In a board-game organiser, loose bins stand side by side on a flat floor under a common lid. This one keeps a deck of cards, and a player lifts it out and carries it to their seat.

- Contents: sleeved cards, 66 x 91 mm, lying flat in a pile up to 20 mm high, about 0.15 kg.
- Place: two by two cells of a grid with a pitch of 50.2 x 40.2 mm. Neighbours with 1.5° of draft stand on three sides, 0.2 mm away at the rims; the tray's wall is on the fourth.
- Lid: its flat underside lies 26 mm above the floor on which the bin stands. A card 0.3 mm thick must not slip out between rim and lid.
- Motion: straight up and down between the neighbours, by hand.
- It must also stand flat on a table.
- Quantity: 60,000 a year.

Two cells each way, less one gap, give a rim of 100.2 x 80.2 mm. The bin is an open cup, injection moulded in PP and gated under the middle of its floor.

Walls are 1.3 mm thick and lean by 1.5°. The draft frees the bin from its mould. It also widens the gap to a neighbour from 0.2 mm at the rim to about 1.6 mm at the foot, which leads the bin back into place. The floor is still 96.3 x 76.3 mm, or about 95 x 75 mm flat inside its rounded edges, enough for a sleeved card.

The height is 25.85 mm, so at rest the rim stops 0.15 mm below the lid, half a card's thickness. The inside is 24 mm deep, 4 mm more than the pile. There is no flange, since the neighbours leave no room for one.

The bin stands on a foot rim 0.35 mm high. The 1.5 mm floor is raised inside it, with a dimple round the gate, so the gate's stub cannot make the bin rock.

The part in OpenSCAD (millimetres):

```openscad
// Card bin.

$fn = 96;
eps = 0.01;

DIMPLE_D = 6;           // each gate's stub lies in a dimple, clear of the table
DIMPLE_SLOPE = 20;
BIN_DIMPLE = 0.35;
CELL_X = 50;            // two by two cells take sleeved 66 x 91 cards, one by two 41 x 63 mini cards
CELL_Y = 40;
BIN_GAP = 0.2;
PITCH_X = CELL_X + BIN_GAP;
PITCH_Y = CELL_Y + BIN_GAP;
BIN_DEPTH = 24;
BIN_WALL = 1.3;
BIN_FLOOR = 1.5;
BIN_DRAFT = 1.5;
BIN_FOOT = 0.35;        // a foot rim, on which the bin reaches within half a card's thickness of the shut lid
BIN_FOOT_WIDTH = 1.5;
BIN_HEIGHT = BIN_FOOT + BIN_FLOOR + BIN_DEPTH;
BIN_RADIUS = 3;
BIN_FILLET = 0.7;
BIN_RIM_ROUND = 0.4;

// How far a drafted face moves sideways over a height.
function lean(height, angle) = height * tan(angle);

// Points along an arc, both ends included, with more steps for a larger radius.
function arc(centre, radius, from, to) =
    let (steps = ceil(8 * sqrt(radius)))
    [
        for (i = [0:steps])
            let (a = from + (to - from) * i / steps)
            centre + radius * [cos(a), sin(a)]
    ];

// The fillet between a level bottom and a drafted wall, which meet at radius r and height z.
function bottom_fillet(r, z, fillet, from, to) =
    arc([r - fillet * tan((90 - BIN_DRAFT) / 2), z + fillet], fillet, from, to);

// A rectangle with rounded corners.
module rounded(length, width, radius) {
    offset(r = radius)
        square([length - 2 * radius, width - 2 * radius], center = true);
}

// A solid skinned over a profile of [corner radius, z] points, with corners centred at [+-x, +-y].
module skin(profile, x, y) {
    steps = $fn / 6;
    n = 4 * (steps + 1);
    signs = [[1, 1], [-1, 1], [-1, -1], [1, -1]];
    last = len(profile) - 1;

    points = [
        for (p = profile, corner = [0:3], i = [0:steps])
            let (a = 90 * (corner + i / steps))
            [
                signs[corner][0] * x + p[0] * cos(a),
                signs[corner][1] * y + p[0] * sin(a),
                p[1]
            ]
    ];
    sides = [
        for (ring = [0:last - 1], i = [0:n - 1], half = [0, 1])
            let (a = ring * n + i, b = ring * n + (i + 1) % n)
            half == 0 ? [a, a + n, b + n] : [a, b + n, b]
    ];
    first_cap = [for (i = [0:n - 1]) i];
    last_cap = [for (i = [n - 1:-1:0]) last * n + i];

    polyhedron(points, concat([first_cap], sides, [last_cap]));
}

// The hollow round a gate, in an underside at that height.
module dimple(z, depth) {
    translate([0, 0, z - eps])
        cylinder(
            h = depth + eps,
            r1 = DIMPLE_D / 2 + lean(depth + eps, 90 - DIMPLE_SLOPE),
            r2 = DIMPLE_D / 2
        );
}

columns = 2;
rows = 2;

length = columns * PITCH_X - BIN_GAP;
width = rows * PITCH_Y - BIN_GAP;

// The outside, from the bottom up
rim = concat(
    bottom_fillet(
        BIN_RADIUS - lean(BIN_HEIGHT, BIN_DRAFT), 0, BIN_FILLET + BIN_WALL,
        -90, -BIN_DRAFT
    ),
    arc(
        [BIN_RADIUS - BIN_RIM_ROUND * tan((90 + BIN_DRAFT) / 2), BIN_HEIGHT - BIN_RIM_ROUND],
        BIN_RIM_ROUND, -BIN_DRAFT, 90
    )
);

// The hollow, from the top down
mouth = concat(
    arc(
        [
            BIN_RADIUS - BIN_WALL + BIN_RIM_ROUND * tan((90 - BIN_DRAFT) / 2),
            BIN_HEIGHT - BIN_RIM_ROUND
        ],
        BIN_RIM_ROUND, 90, 180 - BIN_DRAFT
    ),
    bottom_fillet(
        BIN_RADIUS - BIN_WALL - lean(BIN_DEPTH, BIN_DRAFT), BIN_HEIGHT - BIN_DEPTH, BIN_FILLET,
        -BIN_DRAFT, -90
    )
);

inset = 2 * (lean(BIN_HEIGHT, BIN_DRAFT) + BIN_FILLET + BIN_WALL + BIN_FOOT_WIDTH);

difference() {
    skin(concat(rim, mouth), length / 2 - BIN_RADIUS, width / 2 - BIN_RADIUS);

    // The underside is sunk inside its foot rim, and again round the gate
    translate([0, 0, -eps])
        linear_extrude(BIN_FOOT + eps)
            rounded(length - inset, width - inset, BIN_RADIUS - BIN_WALL);
    dimple(BIN_FOOT, BIN_DIMPLE);
}
```
